A camping chair for a small child can tip backward, so on soft ground a tent peg has to hold each front foot down. This part links the two: it stays on the foot for good and offers a place for a 6 mm peg beside it. The foot is round, with a flange 43 mm across and 3.5 mm thick on the ground; above the flange is a seat 37.1 mm across and 2.5 mm high, and the foot narrows above that. When the chair starts to tip, the flange lifts the part against the peg. It must not work loose or let the peg slip out sideways, and it stays in wet grass. Two go on each chair, 40,000 a year.

One piece of 3 mm spring steel wire does both jobs: a hoop that grips the foot and an eye for the peg. A wire former bends it in one plane. Zinc plating protects it from wet grass, and baking afterwards drives out the hydrogen that plating leaves in hard steel.

The hoop is bent about 0.8 mm smaller than the foot's seat, which leaves its plain end 0.3 mm from the eye; at 0.9 mm smaller the two would touch. On the foot it springs open to 37 mm inside and wraps 338° round the seat. Its outside is 43 mm, so the flange lies under the full width of the wire and lifts it squarely.

The wire then turns back the other way into an eye 9 mm inside, which leaves a 6 mm peg room to go in at a slant. The eye turns through 290°, and its end stops about 3 mm from the hoop, so the peg can't escape sideways. Its inside radius of 4.5 mm is one and a half wire diameters, which the wire bends to without trouble.

CAD program (CadQuery, mm):

```python
"""Peg ring."""

import math

import cadquery as cq

RING_WIRE, RING_R, RING_WRAP, EYE_R, EYE_WRAP = 3, 20, 338, 6, 290


def polar(radius, angle, center=(0, 0)):
    """The point at an angle on a circle."""
    a = math.radians(angle)
    return (center[0] + radius * math.cos(a), center[1] + radius * math.sin(a))


eye_center = polar(RING_R + EYE_R, RING_WRAP)
eye_start = RING_WRAP + 180

path = (
    cq.Workplane("XY")
    .moveTo(RING_R, 0)
    .threePointArc(polar(RING_R, RING_WRAP / 2), polar(RING_R, RING_WRAP))
    .threePointArc(
        polar(EYE_R, eye_start - EYE_WRAP / 2, eye_center),
        polar(EYE_R, eye_start - EYE_WRAP, eye_center),
    )
)

ring = (
    cq.Workplane("XZ", origin=(RING_R, 0, 0))
    .circle(RING_WIRE / 2)
    .sweep(path)
)

result = ring
```
